A removable load deck ends in an upturned lip, and we want that lip held against the cap behind it so that it doesn't rattle. One tab does this at the middle of each end: 400 a year.

Datum: the cap's flat top, at its edge toward the deck. The lip's inner face is 2.5 mm out from that edge, its top 19 mm below the cap's top, and the deck's surface 39 mm below. Two M4 threads lie in the cap 12.5 mm behind the edge, 24 mm apart. Rubber ridges begin 24 mm either side of the middle. Welded parts put the lip a few millimetres out either way.

A 100 kg load sliding in a hard stop can hit the tab with 170 N. Technicians take it off whenever they lift the deck.

The lip's place varies, so the tab must adjust. It is an angle of 2 mm DC01: one leg lies on the cap, the other hangs on the load side of the lip. Two slots, 16 x 4.5 mm, let it slide almost 6 mm either way until it pulls the lip tight, and then the screws are done up.

The hanging leg reaches 35 mm below the cap's top. That overlaps the lip by 16 mm and stays 4 mm above the deck. A sliding box presses the leg onto the lip, and the lip onto the cap, so the bend is not what stops it.

At 40 mm wide it fits between the ridges with 4 mm each side. The free corners are rounded by 3 mm for hands. It is laser cut, folded once and powder coated.

CAD program (CadQuery, mm):

```python
"""Deck tab. Slides on its slots until it holds the deck's lip.

X runs from the deck's middle toward the cap, and Z up from the floor. The brief's datum, the cap's edge, lies at X = 230.5, Z = 300.
"""

import cadquery as cq

HEIGHT = 300
SHEET = 2
POST, POST_X = 40, 210
END_X = POST_X + POST / 2
CLEAR = {3: 3.4, 4: 4.5, 5: 5.5, 6: 6.6, 8: 9}  # ISO 273 clearance holes
TAB_W = 40
TAB_TOP = 32
TAB_DROP = 37
TAB_SCREW_X = 243
TAB_SCREWS = 24

TAB_HOLES = [(TAB_SCREW_X, -TAB_SCREWS / 2), (TAB_SCREW_X, TAB_SCREWS / 2)]

x, z = END_X - 2 * SHEET, HEIGHT + SHEET
tab = (
    cq.Workplane("XZ")
    .polyline([
        (x + TAB_TOP, z),
        (x, z),
        (x, z - TAB_DROP),
        (x + SHEET, z - TAB_DROP),
        (x + SHEET, z - SHEET),
        (x + TAB_TOP, z - SHEET),
    ])
    .close()
    .extrude(TAB_W / 2, both=True)
)
tab = tab.edges(cq.selectors.NearestToPointSelector((x + SHEET, 0, z - SHEET))).fillet(SHEET)
tab = tab.edges("|Y and <X and >Z").fillet(2 * SHEET)
tab = tab.edges("(|X and <Z) or (|Z and >X)").fillet(3)

slots = (
    cq.Workplane("XY", origin=(0, 0, HEIGHT))
    .pushPoints(TAB_HOLES)
    .slot2D(16, CLEAR[4])
    .extrude(SHEET)
)

result = tab.cut(slots)
```
